Four of these posts hold two linear modules above a machine's deck, so 48 are needed a year. With the datum at the middle of the foot, the 12.7 mm deck offers 9 mm holes at x = ±36 and 6.03 mm dowel holes at x = ±14, all on y = 0; the module's underside lies 400 mm up, is 120 mm wide in x, and is held by M6 screws at x = ±12, y = 12 that reach 10 mm into the post. On two of the four a cable tray hangs on the face toward -x, by M5 screws at y = ±12, 330 mm up; each post carries 500 N of weight and 360 N along y, acting 440 mm above the deck, in slightly acid air.

Stiffness along y decides the section. Flat bar of 127 × 50.8 mm carries the full width of the 120 mm module and needs no milling on its long faces. It is sawn, both ends are milled square to 400 mm, and the holes are drilled in a jig.

As a free-standing cantilever it sees 360 × 440 = 158 N m, or 2.9 MPa, and bends 0.11 mm. The joint is the harder point. The two M8 screws stand only 25.4 mm from the tipping edge, so each takes 158/0.0254/2 = 3.1 kN. Their threads are 20 mm deep.

Two dowels, pressed 8 mm into reamed bores, set the place, so the screws only clamp. The tray's M5 threads go into all four posts, which keeps them one part. The post is anodised against the vapour.

The part in CadQuery (millimetres):

```python
"""Gantry post."""

import cadquery as cq

SIDES = (-1, 1)
PITCH = {5: 0.8, 6: 1, 8: 1.25}
TAP_DRILL = {5: 4.2, 6: 5, 8: 6.8}
DOWEL_L = 16
DOWEL_TIGHT = 5.97
LEAD_IN = 0.5
POST = (127, 50.8, 400)
POST_SCREW, POST_DOWEL, POST_TOP_SCREWS, POST_SIDE_Z = 36, 14, [(s * 12, 12) for s in SIDES], 330


def span(size, middle=0):
    return middle - size / 2, middle + size / 2


def tap(face, points, size, depth):
    """Blind threads; the tap drill goes three pitches further."""
    return (
        face.pushPoints(points)
        .hole(size, depth)
        .pushPoints(points)
        .hole(TAP_DRILL[size], depth + 3 * PITCH[size])
    )


def seat(face, points, d, depth):
    """A bore that takes a bearing, pilot or pin, with its lead-in."""
    return face.pushPoints(points).cskHole(d, d + 2 * LEAD_IN, 90, depth)


post = cq.Workplane("XY").box(*POST, centered=(True, True, False))
post = tap(post.faces("<Z").workplane(origin=(0, 0, 0)), [(s * POST_SCREW, 0) for s in SIDES], 8, 20)
post = seat(
    post.faces("<Z").workplane(origin=(0, 0, 0)),
    [(s * POST_DOWEL, 0) for s in SIDES],
    DOWEL_TIGHT,
    DOWEL_L / 2,
)
post = tap(post.faces(">Z").workplane(origin=(0, 0, 0)), POST_TOP_SCREWS, 6, 14)
post = tap(post.faces("<X").workplane(origin=(0, 0, 0)), [(y, POST_SIDE_Z) for y in span(24)], 5, 12)

result = post
```
